Design the sliding blade that shuts a 101.6 mm port against acid, salty slurry at 10.3 bar and cuts through settled fibre. Heights are from the port's centre with the valve shut. The blade runs in a slot 9.5 x 116 mm, ending in a 58 mm radius. The flat seat lies 3.8 mm downstream of the slot's middle. Two fixed wedges near the bottom lie on a 45 degree cone, 54.75 mm in radius at the middle plane and narrowing upstream. Packing grips the blade all round between 113 and 135 mm. A stem with an 8 mm slot, closed at 221.1 mm, straddles the top and is joined by two 8 mm screws at 193 and 208 mm. It pushes or pulls with up to 10.3 kN. After a 109 mm rise the blade must stop flat against a collar at 330 mm. We need 1,500 a year.

A flat 316 plate resists the slurry. It is laser cut, its edges and bevel milled, and both faces ground to 7.5 mm. Supported round the port it sees 1.24 x 1.03 MPa x (50.8/7.5)² = 59 MPa, well under the 205 MPa yield.

At 114 mm wide it overlaps the port by 6.2 mm, of which 4.2 mm is flat beside the rounded edges, and keeps 1 mm to the slot on each side. The upstream bevel is 6 mm deep at 45 degrees, to match the wedges, and leaves a 1.5 mm land at the cutting edge. It runs out low enough to stay below the packing when the valve is open. The long edges are rounded to 2 mm so that the braid can follow them.

The screw holes are 8.3 mm; the play lets the blade settle on its seat. The square top ends at 221 mm, so it meets the collar after 109 mm.

The part in OpenSCAD (millimetres):

```openscad
// Gate.

$fn = 96;

GATE_T = 7.5;
GATE_R = 57;
GATE_TOP = 221;
GATE_EDGE_R = 2;
BEVEL = 6;  // 45 degree knife edge, on the side away from the seat
BEVEL_ARC = 160;
BEVEL_R = GATE_R + GATE_T / 2 - BEVEL;  // the bevel's cone, in the gate's middle plane
CLEVIS_ZS = [193, 208];
CLEVIS_PIN = 8;
CLEVIS_HOLE = CLEVIS_PIN + 0.3;

deep = -GATE_T / 2 - 1;
out = GATE_R + 1;

// stands a profile up in the YZ plane, its height along +x
module upright() {
    rotate([90, 0, 90]) children();
}

module outline() {
    linear_extrude(2 * GATE_T, center = true)
        difference() {
            union() {
                circle(GATE_R, $fn = 360);
                translate([-GATE_R, 0]) square([2 * GATE_R, GATE_TOP]);
            }
            for (z = CLEVIS_ZS)
                translate([0, z]) circle(d = CLEVIS_HOLE);
        }
}

module bevel() {
    rotate(-90 - BEVEL_ARC / 2)
        rotate_extrude(angle = BEVEL_ARC, $fn = 360)
            polygon([
                [out, out - BEVEL_R],
                [out, deep],
                [BEVEL_R + deep, deep]
            ]);
}

// the bevel runs out below the packing
module runouts() {
    for (side = [-1, 1])
        rotate(-90 + side * BEVEL_ARC / 2)
            translate([out, 0, deep])
                cylinder(h = BEVEL + 2, r1 = BEVEL + 2, r2 = 0);
}

module gate() {
    difference() {
        intersection() {
            translate([0, 0, -GATE_R])
                linear_extrude(GATE_R + GATE_TOP)
                    offset(r = GATE_EDGE_R) offset(delta = -GATE_EDGE_R)
                        square([GATE_T, 2 * GATE_R], center = true);
            upright() outline();
        }
        upright() bevel();
        upright() runouts();
    }
}

gate();
```
